A painter in gloves turns this lever to lock the trigger of a spray gun. Datum: the lock shaft's axis and the outer face of the trigger's left cheek, seen from the left, angles up from the rear.

The shaft's end, 5.05 mm across, stands 6 mm out of the face and must turn with the lever. Below the face the shaft is 6 mm. The cheek is 1.5 mm thick. Round the shaft it has a window of 4.4 mm radius, from 198° to 335°, which must end the turn both ways.

Locked, the lever points back at 20°. Free, it has turned 105° clockwise, to hang down. It carries a 2 mm steel ball, 0.45 mm proud, that drops into dimples 5.6 mm from the axis: at 40° locked, at −65° free. A spring holds lever to cheek with 13 N. Allow 0.5 N m against the stops. Yearly need: 20,000.

With a hub, a pointed grip and a dog in one piece, this is a zinc die casting, parted at its underside, with 6° of draft on the sides.

The plan is a teardrop about 20 mm long, so that a glove finds it and its direction shows the lock's state. It falls from 8.7 mm high at the hub towards the tip. Leaving a dimple takes an estimated 70 to 110 N mm, or 6 to 9 N at 12.5 mm.

A dog 2.5 mm long reaches through the cheek into the window. It spans 32° of the window's 137°, which leaves the 105° turn. It is a segment round the 6 mm shaft, 1.2 mm thick, and 0.5 N m puts about 55 MPa of shear on its root.

The blind 5 mm bore is a press fit on the shaft, and 0.5 mm deeper than the shaft's end, so the lever seats on the shaft's shoulder. A 1.95 mm hole grips the ball.

The part in CadQuery (millimetres):

```python
"""Lock lever. x runs along the lever, which points 20° up from the rear when locked; z runs outward from the cheek's face.
DOG_FROM and DETENT_AT are angles up from the rear, with the lever locked."""

from math import cos, radians, sin, sqrt
import cadquery as cq

LOCK_HOLE = 6.1
LEVER_R, LEVER_TIP_R, LEVER_L, LEVER_H, LEVER_TILT, LEVER_SEAT, LEVER_BORE = 5, 2.6, 12.5, 9, 20, 6, 5
DOG_R, DOG_H, DOG_FROM, DOG_ANGLE = 4.3, 2.5, 303, 32  # a dog under the lever runs in a window of the cheek and ends the turn both ways
DETENT_D, DETENT_R, DETENT_AT, DETENT_LIFT = 2, 5.6, 40, 0.45  # a ball under the lever drops into a dimple at each end
DETENT = (
    DETENT_R * cos(radians(DETENT_AT - LEVER_TILT)),
    DETENT_R * sin(radians(DETENT_AT - LEVER_TILT)),
    DETENT_D / 2 - DETENT_LIFT,
)  # the ball's place in the lever


def drilled(d, z0, z1):
    return cq.Workplane("XY", origin=(0, 0, z0)).circle(d / 2).extrude(z1 - z0)


def sector(radius, start, angle):
    def at(a):
        return radius * cos(radians(a)), radius * sin(radians(a))

    return (
        cq.Workplane("XY")
        .lineTo(*at(start))
        .threePointArc(at(start + angle / 2), at(start + angle))
        .close()
    )


def teardrop(big, small, length):
    """Two circles and their tangents."""
    x = (big - small) / length
    y = sqrt(1 - x * x)
    return (
        cq.Workplane("XY")
        .moveTo(big * x, big * y)
        .threePointArc((-big, 0), (big * x, -big * y))
        .lineTo(length + small * x, -small * y)
        .threePointArc((length + small, 0), (length + small * x, small * y))
        .close()
    )


side = (
    cq.Workplane("XZ", origin=(0, 6, 0))
    .polyline([(-6, 0), (16, 0), (16, LEVER_H - 2.5), (3, LEVER_H - 0.3), (-6, LEVER_H - 0.3)])
    .close()
    .extrude(12)
    .edges(cq.selectors.NearestToPointSelector((3, 0, LEVER_H - 0.3)))
    .fillet(20)
)

lever = (
    teardrop(LEVER_R, LEVER_TIP_R, LEVER_L)
    .extrude(LEVER_H, taper=6)
    .intersect(side)
    .edges()
    .filter(lambda e: e.BoundingBox().zmin > 5 and e.BoundingBox().xlen > 0.3)
    .fillet(0.7)
    .union(sector(DOG_R, DOG_FROM - LEVER_TILT, DOG_ANGLE).extrude(-DOG_H))
    .cut(drilled(LOCK_HOLE + 0.1, -DOG_H, 0))
    .cut(drilled(LEVER_BORE, 0, LEVER_SEAT + 0.5))
    .cut(drilled(DETENT_D - 0.05, -DETENT_D / 2, DETENT_D / 2).translate(DETENT))
)

result = lever
```
